This part is one half of a hollow cooling fin, with transformer oil inside and outdoor air outside. Two identical halves meet face to face. Datum: the fin's centre, x up, y across.

- Header pipes, 88.9 mm outside, cross the fin square at x = ±550 and are laid in from its ends. Each has a 6 mm wide oil slot on the joint plane, round the half that faces the fin.
- Notched bars hold the long edges. The notch floors are at y = ±260 and the notches, 2.6 mm wide, take both halves.
- The next fin stands 55 mm away.
- Oil at 0.3 bar. Air test at 2.5 bar, when plain areas may be clamped.
- No trapped air at the top, no trapped oil at the bottom.
- At least 0.5 m² of air side, at most 6.2 kg.
- The edges are seam welded by wheels and must hold paint.
- 72,000 a year.

At 72,000 a year a press die pays. I use DC01 drawing steel, 1.2 mm thick, for about 5.5 kg; 1.5 mm would weigh 6.9 kg. The shape is symmetric, so one die serves both halves.

A flat rim, about 13.5 mm wide inside its bend, carries the seam wheels. Its outer edge is coined 0.3 mm to hold paint. The tray is 4 mm deep, giving an 8 mm oil gap. Six grooves return to the joint plane for spot welds and cut the span between welds to about 70 mm, or 0.03 x 70² / (2 x 1.2²) = 51 MPa in service. The 2.5 bar test goes past yield, so the plain ends need clamping. Three shallow flutes stiffen each channel along its length.

The ends slope 10.5° toward the headers, so bubbles rise to the upper one and oil drains to the lower. Each end has a U 89.1 mm wide with a 4 mm lip for the weld, which stops about 6 mm before the pipe's axis to leave the rim flat for the wheels.

The model, in build123d:

```python
"""Fin shell."""

from math import radians, tan
from build123d import *

FIN_WIDTH = 520
CENTRES = 1100
SHEET = 1.2
APEX = 25  # the sloping ends would meet this far beyond the header's axis
END_SLOPE = 10.5
CORNER_R = 60
RIM = 15  # land for the seam welder's wheels
RIM_BREAK = 0.3  # coined, so that the edge holds paint and cuts no hand
DEPTH = 4  # half the oil gap
WALL_SLOPE = 45
FORM_R = 2.5
GROOVES = 6
GROOVE_PITCH = 72
GROOVE_LENGTH = 904
GROOVE_WIDTH = 27
FLUTES = 3
FLUTE_PITCH = 13.5
FLUTE_LENGTH = 826
FLUTE_R = 10
FLUTE_DEPTH = 1.2
LIP = 4  # saddle lip that lies on the header under the weld
LIP_R = SHEET / 2
LIP_SHORT = 7  # less the sheet's thickness, the lip ends this far before the header's axis, so that the seam wheels run off the rim
SADDLE_PLAY = 0.2  # across the U into which a header is laid
PIPE_D = 88.9
DOWN = (Align.CENTER, Align.CENTER, Align.MAX)


def fin_outline(inset=0):
    """The fin's edge, or a line that far inside it."""
    tip, side = CENTRES / 2 + APEX, FIN_WIDTH / 2
    corner = tip - side * tan(radians(END_SLOPE))
    with BuildSketch() as outline:
        Polygon((tip, 0), (corner, side), (-corner, side), (-tip, 0), (-corner, -side), (corner, -side), align=None)
        fillet([v for v in outline.vertices() if abs(v.Y) > 1], CORNER_R)
        if inset:
            offset(amount=-inset, kind=Kind.INTERSECTION)
    return outline.sketch


def saddles(skin=0):
    """A U at each end of the fin; a header seats on its floor."""
    with BuildSketch() as notches:
        with GridLocations(CENTRES + SADDLE_PLAY + PIPE_D, 0, 2, 1):
            SlotCenterToCenter(PIPE_D, PIPE_D + SADDLE_PLAY + 2 * skin)
    return notches.sketch


def shell_form(skin):
    """All that lies under the shell's oil side (skin 0) or its air side (skin SHEET)."""
    shift = skin * tan(radians(90 - WALL_SLOPE) / 2)
    crown = DEPTH + skin
    tray, bosses = fin_outline(RIM - shift), saddles(skin)
    flute_r = FLUTE_R + SHEET - skin
    with BuildPart() as flute:
        with BuildSketch():
            SlotCenterToCenter(FLUTE_LENGTH, 2 * flute_r)
            split(bisect_by=Plane.XZ)
        revolve(axis=Axis.X)
    with BuildPart() as form:
        with Locations((0, 0, skin)):
            Box(CENTRES + 2 * PIPE_D, FIN_WIDTH + PIPE_D, RIM + skin, align=DOWN)
        with BuildSketch(Plane.XY.offset(skin)):
            add(tray)
        extrude(amount=DEPTH, taper=WALL_SLOPE)
        # Grooves, where the two shells are spot welded
        with BuildSketch(Plane.XY.offset(crown)):
            with GridLocations(0, GROOVE_PITCH, 1, GROOVES):
                SlotOverall(GROOVE_LENGTH - 2 * shift, GROOVE_WIDTH - 2 * shift)
        extrude(amount=-DEPTH, taper=WALL_SLOPE, mode=Mode.SUBTRACT)
        inner = form.edges().filter_by(lambda e: abs(e.center().X) < CENTRES / 2 + APEX and abs(e.center().Y) < FIN_WIDTH / 2)
        fillet(inner.group_by(Axis.Z)[0], FORM_R + SHEET - skin)
        fillet(form.faces().sort_by(Axis.Z)[-1].edges(), FORM_R + skin)
        # Flutes along each oil channel
        with Locations((0, 0, crown - FLUTE_DEPTH + flute_r)):
            with GridLocations(0, GROOVE_PITCH, 1, GROOVES + 1), GridLocations(0, FLUTE_PITCH, 1, FLUTES):
                add(flute.part, mode=Mode.SUBTRACT)
        # Turned-up lips round the saddles, on the crown only
        with BuildSketch(Plane.XY.offset(crown)):
            add(bosses)
            Rectangle(CENTRES - 2 * (LIP_SHORT - skin), FIN_WIDTH, mode=Mode.INTERSECT)
        extrude(amount=2 * LIP)
        fillet(form.edges(Select.LAST).group_by(Axis.Z)[0], LIP_R + SHEET - skin)
    return form.part


air_side, oil_side, edge = shell_form(SHEET), shell_form(0), fin_outline() - saddles()
trim_line = Pos(Z=SHEET) * fin_outline().wire()
with BuildPart() as shell:
    add(air_side)
    add(oil_side, mode=Mode.SUBTRACT)
    extrude(edge, amount=DEPTH + SHEET + LIP, dir=(0, 0, 1), mode=Mode.INTERSECT)
    rims = shell.faces().filter_by(Plane.XY).filter_by_position(Axis.Z, SHEET / 2, 1.5 * SHEET)
    chamfer([e for e in rims.edges() if trim_line.distance_to(e @ 0.5) < RIM_BREAK], RIM_BREAK)

result = shell.part
```
